- Covers one half of a motor pod at the end of a drone's arm and keeps hands and crops off the wiring. Datum: the pod's centre, Z along the motors' axis, X away from the aircraft. This half lies at positive Y; its opposite half meets it at Y = 0.
- Fixing points: two M4 threads at X 0, Y 57, Z ±34, facing Y.
- Motor feet and screw heads reach radius 67, between Z = 42 and 53 each way.
- Turning motor cans, 109 mm in diameter, begin at Z = ±62.
- A 56 mm arm neck runs toward -X, tilted 3.5 degrees. Beside it a controller 61 mm wide ends at X = -86 from Y = 13 to 34, and at X = -87 from there to Y = 48. Its three 4 mm leads run to the upper motor.
- Rotor wash, spray and knocks in handling.
- 160,000 a year.

The guard has to swell round the motor feet, then close in on a turning can. I make it a half barrel: 85 mm in radius at the middle, 76.5 at Z = 52 and 60.5 at its rims. Inside the wall, the rim clears the can by 2.6 mm.

A snout 63 mm wide runs along the neck. Its end leans, so the slit between it and the controller widens from 1.2 mm at Y = 13 to about 4 mm near Y = 48. But for that slit the leads stay covered. It follows the neck's tilt.

The half shell opens along Y, so it leaves a plain two-part mould without slides. The rims and the snout's end lean 3 degrees where the mould shuts. I choose unfilled PA6, which gives under a knock where a filled grade would crack sooner, with 2.5 mm walls. Two wells sink the screw heads and bring the wall down onto the fixing points at Y = 57.

The part in build123d (millimetres):

```python
"""Pod guard left."""

from functools import cache
from math import cos, radians, sin, tan
from build123d import *

WALL = 2.5  # moulded shells
DRAFT = 1.0
SHUT_OFF = 3  # the lean of an edge along which cavity and core shut on each other
Y = Vector(0, 1, 0)
Z = Vector(0, 0, 1)
SIDES = (1, -1)
POD_PITCH = 3.5
GUARD = [(60.5, 74), (77, 52), (85, 26)]  # radius, height; the rim stands 2.6 clear of the motor's can
GUARD_SCREW_Z, GUARD_PAD = 34, 57
ESC_X = -140
ESC_L = 108


def facing(at, along, across=None):
    """The place at a point whose Z runs along a direction."""
    return Plane(Vector(at), x_dir=across, z_dir=Vector(along)).location


def outline(corners):
    """A polygon; a third number rounds that corner."""
    with BuildSketch() as sketch:
        area = sum(a[0] * b[1] - b[0] * a[1] for a, b in zip(corners, [*corners[1:], corners[0]]))
        Polygon(*[tuple(c[:2]) for c in (corners if area > 0 else corners[::-1])], align=None)
        for x, y, radius in (c for c in corners if len(c) > 2 and c[2]):
            fillet(sketch.vertices().sort_by_distance((x, y, 0))[0], radius)
    return sketch.face()


def oblong(x0, x1, y0, y1, radius=0):
    return outline([(x0, y0, radius), (x1, y0, radius), (x1, y1, radius), (x0, y1, radius)])


def both_ways(half):
    """Corners above the X axis, and their mirror images."""
    return [*half, *[(c[0], -c[1], *c[2:]) for c in half[::-1]]]


def drafted(face, height, plane=Plane.XY, draft=DRAFT, edge=0):
    """An extrusion that narrows away from its plane, with a rounded far edge."""
    with BuildPart() as prism:
        extrude(face, amount=abs(height), dir=Z)
        if draft:
            add(prism.solid().draft([f for f in prism.faces() if abs(f.normal_at().Z) < 0.5], Plane.XY, draft), mode=Mode.REPLACE)
        if edge:
            fillet(prism.faces().sort_by(Axis.Z)[-1].edges(), edge)
        if height < 0:
            mirror(about=Plane.XY, mode=Mode.REPLACE)
    return plane * prism.part


def spun(profile, place=Location()):
    """A profile of (radius, z) corners, revolved about Z."""
    with BuildPart() as solid:
        revolve(Plane.XZ * outline(profile), Axis.Z)
    return place * solid.part


def turned(profile, place=Location(), mode=Mode.ADD):
    add(spun(profile, place), mode=mode)


def cone(at, along, d, length, draft=DRAFT):
    return spun([(0, 0), (d / 2, 0), (d / 2 - length * tan(radians(draft)), length), (0, length)], facing(at, along))


def cored(at, along, d, length, draft=DRAFT):
    add(cone(at, along, d, length, draft), mode=Mode.SUBTRACT)


def upright(y):
    """The XZ plane at y; its normal is -Y."""
    return Plane.XZ.offset(-y)


def facet(row, side=1):
    x, y, z, bearing, lean = row
    b, e = radians(bearing), radians(lean)
    return Plane((side * x, y, z), z_dir=(side * cos(e) * sin(b), cos(e) * cos(b), sin(e)))


def hewn(planes, inset=0, edge=0):
    """What lies behind all the planes, by inset; edge is the radius of its edges at inset 0."""
    with BuildPart() as block:
        Box(1600, 1600, 1600)
        for plane in planes:
            split(bisect_by=plane.offset(-max(edge, inset) if edge else -inset), keep=Keep.BOTTOM)
        if edge > max(inset, 0):
            offset(amount=edge - inset, kind=Kind.ARC)
    return block.part


NECK = Rot(0, POD_PITCH, 0)  # the tube's axes seen from the pod


def guard_body(inset, past=0):
    """The whole barrel, with its snout toward the controllers on the +Y side only."""
    (r0, z0), (r1, z1), (r2, z2) = GUARD
    half = [(0, z0 + past), (r0 - 1.3 * inset - 0.86 * past, z0 + past), (r1 - inset, z1 - 0.5 * inset, 30), (r2 - inset, z2, 30)]
    with BuildPart() as body:
        turned(both_ways(half), Rot(0, 0, -90))
        add(NECK * drafted(oblong(ESC_X + ESC_L / 2 - 20, -30, inset - 31.5, 31.5 - inset, 7), inset - 50, upright(-2), edge=6 - inset))
    return body.part


def guard_limits():
    """Its seam, its two rims and the end of its snout; they lean where the mould shuts"""
    snout = Plane(NECK * facing((ESC_X + ESC_L / 2 + 0.5, 0, 0), (-1, tan(radians(SHUT_OFF)), 0)))
    return hewn([upright(0.1), snout, *(facet((0, 0, s * GUARD[0][1], 0, s * (90 - SHUT_OFF))) for s in SIDES)])


GUARD_WELLS = [((0, GUARD_PAD, s * GUARD_SCREW_Z), Y) for s in SIDES]


@cache
def make_pod_guard(side):
    with BuildPart() as guard:
        add(guard_body(0, 1) & guard_limits())
        add(guard_body(WALL, 1) - [cone(*well, 13, 40, -DRAFT) for well in GUARD_WELLS], mode=Mode.SUBTRACT)
        for at, along in GUARD_WELLS:
            cored(Vector(at) + along * WALL, along, 8.6, 40, -DRAFT)
            cored(at, along, 4.5, WALL, 0)
        if side < 0:
            mirror(about=Plane.XZ, mode=Mode.REPLACE)
    return guard.part


result = make_pod_guard(1)
```
